- Encloses 120 V parts in an air housing's corner. The only way in, a screwed panel's opening in the end wall, reaches v = 252, w = 160.
- Datum: the corner of end wall (u = 0), front side (v = 0) and deck (w = 0), all steel. A flange of the front side, 1.2 thick, lies against the end wall's inside up to v = 26.8.
- Deck: 4.9 holes at u = 86.8, v = 58.8 and 203.8.
- Inside: a rail for breakers, centred at v = 91, w = 80, on a welded bridge; a transformer at v = 194, w = 80, with two 4.2 tapping screws 60 apart.
- Cables leave toward +v: 8 mm cords in M16 glands at u = 31.8 and 66.8, w = 20; 6 mm signal cables in M12 glands at u = 47.8, w = 119 and u = 79.8, w = 158.
- Five M4 earth points, one wire each, and three push-in tie mounts for 4.8 holes.
- Room: u up to 113, where an arm of the blower motor's mount stands, w up to 178.
- Prefiltered air, 0 to 40 °C. 300 a year.

Deck, front side and end wall already close three sides of the corner, so I make only the other three: a back, a roof and one cheek, with a 22 mm foot on the deck. One laser-cut blank of 1.2 mm sheet gives them all with three folds.

The back stands at u = 98.8, the roof at w = 176 and the cheek at v = 253.8, just past the panel's opening. The cheek stops 0.5 mm short of the end wall and the roof 2 mm short, which lets the box go in without forcing and leaves no gap for a finger.

I choose galvanised sheet and leave it unpainted, so that the earth studs and the metal signal glands touch bare metal. The studs are self-clinching, in 4 mm holes: two in the back, two in the roof and one in the cheek. The gland holes are 0.2 mm over the thread. The foot lies inside the box and takes two rivets through the deck.

CAD program (CadQuery, mm):

```python
"""Mains box. Closed by the deck, the front side and the end wall.

The origin is the middle of the housing's footprint, 300 below the deck's top:
x = u - 603.8, y = v - 298.8, z = w + 300.
"""

import cadquery as cq

SHEET = 1.2  # housing and decks
BEND = 2 * SHEET
RIVET_HOLE = 4.9
PILOT = 3.2
STUD_4 = 4  # self-clinching studs
TIE_MOUNT_HOLE, GLAND_PLAY = 4.8, 0.2
LENGTH = 1210
WIDTH = 600
END, SIDE = LENGTH / 2, WIDTH / 2
INNER_END, INNER_SIDE = END - SHEET, SIDE - SHEET
DECK_Z = 300  # the blower deck's top
TAB, TAB_HOLE = 22, 12  # feet of what stands on the deck; their fasteners from the fold
MAINS_X, MAINS_Y, MAINS_TOP = -505, -45, 476
MAINS_RIVET_Y = (-240, -95)
MAINS_ROW_Z, TRANSFORMER_Y = 380, -105
TRANSFORMER_SCREW = 30
MAINS_STUD_Y, MAINS_STUD_Z = (-250, -190), 452  # earth studs
BOND_AT = (-582, 432)
SIDE_BOND = (-285, 410)  # on the painted front side, which closes the box
ROOF_BOND_X, ROOF_BOND_Y = -560, (SIDE_BOND[0], -215)  # where the leads of the front side and end wall end
FEED_GLAND, SIGNAL_GLAND = (16, 8, 19, 23), (12, 6, 14, 20)  # thread and its length, across flats, height
FEED_EXITS, SIGNAL_EXITS = ((-572, 320), (-537, 320)), ((-556, 419), (-524, 458))  # from the mains box, to cooler and blower
CORD_TIE_AT, NEUTRAL_TIE_Y, NEUTRAL_TIE_Z = (-284, 385), (-205, -160), 426  # tie mounts on the back of the mains box


def pair(offset, middle=0):
    return (middle - offset, middle + offset)


def holes(plane, origin, points, d, reach=6):
    return cq.Workplane(plane, origin=origin).pushPoints(points).circle(d / 2).extrude(reach, both=True)


near, far, depth = 0.5 - INNER_SIDE, MAINS_Y - BEND, MAINS_X + INNER_END - 2

# back with its roof and foot
box = (
    cq.Workplane("XZ", origin=(0, near, 0))
    .moveTo(MAINS_X - TAB, DECK_Z)
    .lineTo(MAINS_X - BEND, DECK_Z)
    .tangentArcPoint((MAINS_X, DECK_Z + BEND), relative=False)
    .lineTo(MAINS_X, MAINS_TOP - BEND)
    .tangentArcPoint((MAINS_X - BEND, MAINS_TOP), relative=False)
    .lineTo(MAINS_X - depth, MAINS_TOP)
    .lineTo(MAINS_X - depth, MAINS_TOP - SHEET)
    .lineTo(MAINS_X - BEND, MAINS_TOP - SHEET)
    .tangentArcPoint((MAINS_X - SHEET, MAINS_TOP - BEND), relative=False)
    .lineTo(MAINS_X - SHEET, DECK_Z + BEND)
    .tangentArcPoint((MAINS_X - BEND, DECK_Z + SHEET), relative=False)
    .lineTo(MAINS_X - TAB, DECK_Z + SHEET)
    .close()
    .extrude(near - far)
)

# side wall, folded from the back
side = (
    cq.Workplane("XY", origin=(0, 0, DECK_Z + BEND))
    .moveTo(MAINS_X, near)
    .lineTo(MAINS_X, far)
    .tangentArcPoint((MAINS_X - BEND, MAINS_Y), relative=False)
    .lineTo(MAINS_X - depth - 1.5, MAINS_Y)
    .lineTo(MAINS_X - depth - 1.5, MAINS_Y - SHEET)
    .lineTo(MAINS_X - BEND, MAINS_Y - SHEET)
    .tangentArcPoint((MAINS_X - SHEET, far), relative=False)
    .lineTo(MAINS_X - SHEET, near)
    .close()
    .extrude(MAINS_TOP - DECK_Z - 2 * BEND)
)
box = box.union(side)

foot, roof = (0, 0, DECK_Z), (0, 0, MAINS_TOP)
back, wall = (MAINS_X, 0, 0), (0, MAINS_Y, 0)
ties = [CORD_TIE_AT, *[(y, NEUTRAL_TIE_Z) for y in NEUTRAL_TIE_Y]]
transformer = [(y, MAINS_ROW_Z) for y in pair(TRANSFORMER_SCREW, TRANSFORMER_Y)]

box = (
    box.cut(holes("XY", foot, [(MAINS_X - TAB_HOLE, y) for y in MAINS_RIVET_Y], RIVET_HOLE))
    .cut(holes("XZ", wall, FEED_EXITS, FEED_GLAND[0] + GLAND_PLAY))
    .cut(holes("XZ", wall, SIGNAL_EXITS, SIGNAL_GLAND[0] + GLAND_PLAY))
    .cut(holes("YZ", back, ties, TIE_MOUNT_HOLE))
    .cut(holes("YZ", back, transformer, PILOT))
    .cut(holes("YZ", back, [(y, MAINS_STUD_Z) for y in MAINS_STUD_Y], STUD_4))
    .cut(holes("XZ", wall, [BOND_AT], STUD_4))
    .cut(holes("XY", roof, [(ROOF_BOND_X, y) for y in ROOF_BOND_Y], STUD_4))
)

result = box
```
